Design the wheel that carries a rubber tyre on the gear motor of a 250 g indoor robot car; 10,000 a year are needed. The motor's plastic shaft ends 8.9 mm out from the gearbox face, is 5.4 mm across with two flats 3.7 mm apart at the tip, grows toward the gearbox with 0.6° of draft, has flats 8.3 mm long, and has a 1.8 mm pilot hole in its end for a 2.2 mm tapping screw with a 5 mm head. Bolt heads 5 mm across stand 2.1 mm out from the gearbox face, 22.3 mm from the shaft's axis, and the tyre is 8 mm wide with a slack bore of 49 mm and a groove round its middle, 2.4 mm wide and 0.5 mm deep; a held wheel must stand 0.196 N m.

Black ABS, injection moulded, gives socket, spokes and rim in one shot.

The socket copies the shaft's flats and draft with 0.12 mm of play and is 8 mm deep. At 0.196 N m, with the contact forces about 2.6 mm apart, each flat carries 75 N on some 16 mm², or 5 MPa on average. ABS bears that well. The shaft's tip stops against the socket's floor, and the screw clamps the 1 mm web beyond it.

- **Boss:** it reaches 2.2 mm inward past the rim, to hold the socket's full depth, and stays 0.9 mm off the gearbox.
- **Rim:** 50.6 mm outside, which stretches the tyre by 3%, and 2 mm thick under the ridge. It passes the bolt heads with 1 mm to spare.
- **Ridge:** 0.5 mm high round the rim's middle. It fills the tyre's groove and carries the mould's parting line, with draft falling away on both sides.
- **Spokes:** five, each slotted into a pair of thin arms, which cool evenly.

CAD program (CadQuery, mm):

```python
"""Wheel. z = 0 is the rim's inner face, 3.1 mm out from the gearbox face; +z points away from the gearbox, along the shaft's axis."""

import math
import cadquery as cq

DRAFT, FIT_DRAFT = 1, 0.6
LEAD_IN = 0.3
SHAFT_D = 5.4
SHAFT_AF = 3.7
WHEEL_W = 8
RIM_OUT = 50.6
RIM_IN = 46.6
RIDGE_W, RIDGE_H = 1.2, 0.5
HUB_D, HUB_TOP, HUB_HOLE, HUB_HOLE_PITCH = 18.5, 7.5, 3, 12.6
SPOKES, SPOKE_W, SPOKE_TIP_W, SPOKE_TIP_TOP, SPOKE_SLOT_W, SPOKE_SLOT = 5, 6.2, 4.6, 6, 2.2, (10.3, 22.6)
BOSS_D, BOSS_END, SOCKET_FLOOR, SOCKET_PLAY = 8.6, -2.2, 5.8, 0.12
WHEEL_SCREW_HOLE, WHEEL_SEAT_D, WHEEL_SEAT = 2.4, 5.6, 6.8
SPOKE_BLEND, SPOKE_EDGE = 1, 0.3
FOOT_W, FOOT_H, FOOT_TOP, FOOT_R = 7.6, 0.7, 6.8, 0.5  # the pad where a spoke meets the rim


def flatted(plane, d, across_flats):
    r, y = d / 2, across_flats / 2
    x = math.sqrt(r**2 - y**2)
    return (
        plane.moveTo(-x, -y)
        .lineTo(x, -y)
        .threePointArc((r, 0), (x, y))
        .lineTo(-x, y)
        .threePointArc((-r, 0), (-x, -y))
        .close()
    )


def taper(length):
    """What a drafted shaft or hole gains in diameter over that length."""
    return 2 * abs(length) * math.tan(math.radians(FIT_DRAFT))


def level(z):
    return cq.Workplane("XY", origin=(0, 0, z))


def turned(*points):
    return cq.Workplane("XZ").polyline(points).close().revolve(360, (0, 0, 0), (0, 1, 0))


middle, lean = WHEEL_W / 2, WHEEL_W / 2 * math.tan(math.radians(DRAFT))
inner, outer = RIM_IN / 2, RIM_OUT / 2
root = HUB_D / 2 - 2
windows = (
    cq.Sketch()
    .circle(inner + 0.1)
    .circle(HUB_D / 2, mode="s")
    .parray(0, 0, 360, SPOKES)
    .polygon(
        [(root, -SPOKE_W / 2), (outer, -SPOKE_TIP_W / 2), (outer, SPOKE_TIP_W / 2), (root, SPOKE_W / 2), (root, -SPOKE_W / 2)],
        mode="s",
    )
    .reset()
    .vertices()
    .fillet(SPOKE_BLEND)
)
slots = (  # the slot that makes each spoke a pair
    level(middle)
    .polarArray(sum(SPOKE_SLOT) / 2, 0, 360, SPOKES)
    .slot2D(SPOKE_SLOT[1] - SPOKE_SLOT[0], SPOKE_SLOT_W)
    .extrude(HUB_TOP - middle, taper=-DRAFT)
)

# hub and spokes
wheel = (
    level(middle)
    .circle((inner + outer) / 2)
    .extrude(HUB_TOP - middle)
    .cut(level(middle).placeSketch(windows).extrude(HUB_TOP - middle, taper=-DRAFT))
    .cut(slots)
)
# the spokes fall toward the rim
wheel = wheel.cut(
    turned((HUB_D / 2 + 0.8, HUB_TOP), (outer, SPOKE_TIP_TOP), (outer, WHEEL_W), (HUB_D / 2 + 0.8, WHEEL_W))
)
outside = wheel.faces().filter(lambda face: face.normalAt().z > 0.9).edges().vals()
walls = sorted(
    (face for face in wheel.faces().vals() if abs(face.normalAt().z) < 0.1), key=lambda face: face.Area()
)[:-1]  # of windows and slots
wheel = wheel.newObject(
    [edge for wall in walls for edge in wall.Edges() if any(edge.isSame(other) for other in outside)]
).fillet(SPOKE_EDGE)

# rim, with the ridge that keeps the tyre on
wheel = wheel.union(
    turned(
        (inner + lean, 0),
        (outer - lean, 0),
        (outer, middle - RIDGE_W),
        (outer + RIDGE_H, middle - RIDGE_W / 2),
        (outer + RIDGE_H, middle + RIDGE_W / 2),
        (outer, middle + RIDGE_W),
        (outer - lean, WHEEL_W),
        (inner + lean, WHEEL_W),
        (inner, middle),
    )
)

# the spokes' feet
foot_l = 2 * FOOT_H + FOOT_R
feet = (
    cq.Sketch()
    .parray(inner - FOOT_H + foot_l / 2, 0, 360, SPOKES)
    .rect(foot_l, FOOT_W)
    .reset()
    .vertices()
    .fillet(FOOT_R)
)
wheel = wheel.union(level(middle).placeSketch(feet).extrude(FOOT_TOP - middle, taper=DRAFT))

wheel = wheel.union(level(middle).circle(BOSS_D / 2).extrude(BOSS_END - middle, taper=DRAFT))
wheel = (
    wheel.edges("%CIRCLE")
    .filter(lambda e: abs(e.radius() - BOSS_D / 2) < 0.01)
    .fillet(SPOKE_BLEND / 2)
)

# socket for the 5.4 x 3.7 gear motor shaft
mouth = SOCKET_PLAY + taper(SOCKET_FLOOR - BOSS_END)
wheel = wheel.cut(
    flatted(level(BOSS_END), SHAFT_D + mouth, SHAFT_AF + mouth).extrude(SOCKET_FLOOR - BOSS_END, taper=FIT_DRAFT)
)
wheel = wheel.newObject(wheel.faces("<Z").val().innerWires()[0].Edges()).chamfer(LEAD_IN)

wheel = wheel.copyWorkplane(level(HUB_TOP)).pushPoints([(0, 0)]).cboreHole(
    WHEEL_SCREW_HOLE, WHEEL_SEAT_D, HUB_TOP - WHEEL_SEAT, HUB_TOP - SOCKET_FLOOR
)
wheel = wheel.cut(
    level(middle)
    .pushPoints([(0, -HUB_HOLE_PITCH / 2), (0, HUB_HOLE_PITCH / 2)])
    .circle(HUB_HOLE / 2)
    .extrude(HUB_TOP - middle, taper=FIT_DRAFT)
)

result = wheel
```
